This is the cross frame where a drone's tail box begins. It hands the rear wing's load from two keels into the fuselage's thin shell, 60 a year.

Datum: centre plane x 0, floor z 0.

- Keels, 6 mm thick, meet its rear face at x ±50. Their tabs are 20 mm high, at z 312 and 380.
- The shell is about 272 mm wide and runs from z 233 to 477. Its inside comes as a surface and narrows aft.
- A strip along the back, 32 mm wide, passes over it with its underside at z 470.
- Five leads and a fuel hose pass within x ±31, z 325 to 445. Three wing leads a side pass at x 68 to 87, z 382.
- Water must run forward along the belly.

Worst load: with one rear rotor at full thrust and the other idle, one keel pushes up with 1.1 kN and the other pulls down with 0.9 kN. Petrol may drip here.

A flat bulkhead with slots suits 3 mm birch plywood, laser cut and then varnished against petrol and water. The outline follows the shell's inside at the frame's rear face, where the hull is narrower, so the square edge goes in without bevelling. It leaves 0.16 mm for glue and steps back slightly more at the widest place.

The keels push opposite ways, with about 1 kN each, and only part of that leaves through the glued rim. Their couple of 100 N m, over twice the shell's 0.05 m², puts 1 N/mm round the shell, or about 0.25 kN along each side. The other 0.75 kN crosses from keel to keel through the wood above and below the middle window. Their slots have 0.2 mm of play, which glue fills; the tabs and the glue along each keel's end carry the force together.

The middle window is 72 × 136 mm and the side ones are 42 × 76 mm. They pass the leads and hose and leave a band of about 11 mm on both sides of each upper keel slot, and more round the lower ones. Corners are rounded by 14 and 16 mm, since a sharp corner would start a crack. A notch 32.2 mm wide takes the strip on the back, with 16 mm of wood under it. A half-round notch, 12 mm across, lets water through at the belly.

The middle window ends at z 318, 7 mm under the leads, so that the frame is strong enough across the middle. The 77 mm of wood below it could carry the whole 0.75 kN at about 6 MPa in bending and 5 MPa in shear, where birch plywood bears about 40 and 9. The 16 mm above it are far less stiff, take about a tenth of the force and stay near 10 MPa. A window down to z 258 would leave only 17 mm below, and the force would stress the wood to about 40 MPa in bending and 11 MPa in shear.

CAD program (CadQuery, mm):

```python
"""Tail frame, drawn flat: X across, Y up from the floor, Z forward from the middle of its thickness."""

import math
import cadquery as cq

SHELL = 1.4  # fuselage and hatch
PLY, THICK_PLY = 3, 6
FRAME_BOND = 0.16
PLAY = 0.2  # tabs, tubes and units in their holes
HULL = [
    (0.4, 4, 327, 331, 335, 2, 2, 0, 0),
    (10, 21, 311, 331, 350, 2, 2, 0, 0),
    (40, 41, 290, 330, 374, 2, 2.1, 0, 0),
    (100, 66, 263, 329, 404, 2, 2.3, 0, 0),
    (200, 96, 232, 331, 449, 2, 2.6, 0, 0),
    (320, 120, 209, 342, 491, 2, 3, 0, 0),
    (470, 135, 195, 363, 517, 2.05, 3.5, 0, 0),
    (650, 142, 189, 387, 525, 2.15, 4, 0, 0.02),
    (850, 145, 192, 402, 514, 2.3, 4, 0.2, 0.14),
    (1050, 145, 206, 407, 498, 2.4, 3.7, 0.35, 0.23),
    (1230, 141, 227, 408, 483, 2.4, 3.4, 0.45, 0.3),
    (1400, 126, 241, 403, 468, 2.5, 3.2, 0.4, 0.3),
    (1560, 102, 249, 396, 452, 2.6, 3.2, 0.2, 0.18),
    (1760, 72, 261, 386, 429, 2.6, 3.2, 0.05, 0.08),
]
HULL_STATIONS = [0.4, 2, 5, 10, 17, 27, 40, 58, 80, 108, 142, 185, 235, 295, 365, *range(440, 1761, 88)]
HULL_DRAFT = 0.05  # back and belly fall away from the seam
TAIL_FRAME_Y = 1300
KEEL_X = 50
REAR_KEEL_TABS = (312, 380)
KEEL_TAB = 20
CHINE_RELIEF = 1
LIMBER_HOLE = 12
SPINE_SLOPE = 4.7
SPINE = cq.Location((0, 850, 514), (1, 0, 0), -SPINE_SLOPE)
SPINE_SIZE = (32, 470, 7)


def between(rows, at):
    """The row at a station, on curves that pass through the given rows and never overshoot them."""
    steps = [b[0] - a[0] for a, b in zip(rows, rows[1:])]
    rates = [[(v - u) / h for u, v in zip(a, b)] for a, b, h in zip(rows, rows[1:], steps)]
    slopes = [rates[0], *([2 * p * q / (p + q) if p * q > 0 else 0 for p, q in zip(a, b)] for a, b in zip(rates, rates[1:])), rates[-1]]
    k = min(max(sum(r[0] <= at for r in rows) - 1, 0), len(steps) - 1)
    t, h = (at - rows[k][0]) / steps[k], steps[k]
    return [(1 + 2 * t) * (1 - t) ** 2 * a + t * (1 - t) ** 2 * h * p + t * t * (3 - 2 * t) * b + t * t * (t - 1) * h * q
            for a, b, p, q in zip(rows[k], rows[k + 1], slopes[k], slopes[k + 1])]


def curve(points, ends):
    """A spline with one step of its parameter from point to point."""
    points = [cq.Vector(*p) for p in points]
    ways = [cq.Vector(*e).normalized() * (b - a).Length for e, (a, b) in zip(ends, (points[:2], points[-2:]))]
    return cq.Edge.makeSpline(points, tangents=ways, parameters=list(range(len(points))), scale=False)


def quarter(half, high, full, lean, draft, wall, count=8):
    """Evenly spaced points (across, up) from a section's widest place to its crown, at an even wall from the section outside it."""
    fine, points = [], [(half, 0)]
    for k in range(201):
        rise, out = math.sin(k * math.pi / 400) ** (2 / full), math.sin((200 - k) * math.pi / 400) ** (2 / full)
        across = (half + wall - lean * (high + wall) * rise) * out
        fine.append(cq.Vector(across, (high + wall - draft * across) * rise, 0))
    run = [0]
    for a, b in zip(fine, fine[1:]):
        run.append(run[-1] + (b - a).Length)
    for s in (run[-1] * k / count for k in range(1, count)):
        i = sum(r <= s for r in run) - 1
        along = (fine[i + 1] - fine[i]).normalized()
        point = fine[i] + along * (s - run[i]) + cq.Vector(-along.y, along.x, 0) * wall
        points.append((point.x, point.y))
    return [*points, (0, high)]


def arches(y, half, low, chine, top, full_up, full_down, lean_up=0, lean_down=0, draft=0, wall=0):
    """A section across y: one arch above the chine and one below it."""
    edges, half = [], half - wall * (math.hypot(1, lean_up) - 1)
    for high, full, lean in ((top - chine, full_up, lean_up), (low - chine, full_down, lean_down)):
        side, way = quarter(half, abs(high), full, lean, draft, wall), math.copysign(1, high)
        points = [(x, y, chine + way * z) for x, z in side] + [(-x, y, chine + way * z) for x, z in side[-2::-1]]
        edges.append(curve(points, [(-lean, 0, way), (-lean, 0, -way)]))
    return cq.Wire.assembleEdges(edges)


def inside(row_at, y, wall):
    """The row (y, half width, bottom, chine, top, ...) of the room inside a wall; a negative wall lies outside."""
    here, on = row_at(y)[1:], row_at(y + 0.01)[1:]
    slopes = [(b - a) / 0.01 for a, b in zip(here, on)]
    shift = wall * math.sin(math.atan(slopes[0]))
    for k, way in ((0, -1), (1, 1), (3, -1)):
        here[k] += slopes[k] * shift + way * wall * math.hypot(1, slopes[k])
    return y + shift, *here


def hull_row(y):
    return between([(math.sqrt(r[0]), *r[1:]) for r in HULL], math.sqrt(y))


def hull(wall=0.0):
    """The fuselage as one solid, or the room inside that wall."""
    stations = HULL_STATIONS[:-1] + [HULL_STATIONS[-1] + 2 * wall]
    return cq.Solid.makeLoft([arches(*inside(hull_row, y, wall), HULL_DRAFT, wall) for y in stations])


def hull_section(y):
    """The outline of a frame at y, one glue line inside the shell, with the frame's x and z."""
    plane = cq.Plane(origin=(0, y, 0), xDir=(1, 0, 0), normal=(0, -1, 0))
    cutter = cq.Face.makePlane(4000, 4000, plane.origin, plane.zDir)
    section = hull(SHELL + FRAME_BOND).intersect(cutter).Faces()[0]
    return section.moved(plane.location.inverse)


def belly_z(y):
    return round(hull_row(y)[2], 1)


def keel_slots(heights):
    return [(KEEL_X, z, THICK_PLY, KEEL_TAB) for z in heights]


y = TAIL_FRAME_Y
thick = PLY
top = 600
slots = keel_slots(REAR_KEEL_TABS)
windows = [(0, 386, 72, 136, 16), (85, 368, 42, 76, 14)]  # the wood under the middle one carries the load from keel to keel

outline = hull_section(y + thick / 2)
frame = (
    cq.Workplane(obj=outline.moved(cq.Location((0, 0, -thick / 2))))
    .extrude(thick)
    .intersect(
        cq.Workplane().box(2 * (hull_row(y)[1] - SHELL - CHINE_RELIEF), top, thick, centered=(True, False, True))
    )
)

under = cq.Plane(SPINE * cq.Location((0, 0, -SPINE_SIZE[2])))
spine_z = under.origin.z + (y + thick / 2 - under.origin.y) * under.yDir.z / under.yDir.y
frame = frame.cut(
    cq.Workplane(origin=(0, spine_z, 0)).box(SPINE_SIZE[0] + PLAY, 40, thick, centered=(True, False, True))
)

for x, z, width, height in slots:
    frame = frame.cut(cq.Workplane().pushPoints([(x, z), (-x, z)]).box(width + PLAY, height + PLAY, thick))

for x, z, width, height, corner in windows:
    window = cq.Workplane().box(width, height, thick).edges("|Z").fillet(corner)
    for side in {x, -x}:
        frame = frame.cut(window.translate((side, z, 0)))

# water runs forward along the belly
frame = frame.cut(cq.Workplane(origin=(0, belly_z(y) + SHELL, 0)).cylinder(thick, LIMBER_HOLE / 2))

result = frame
```
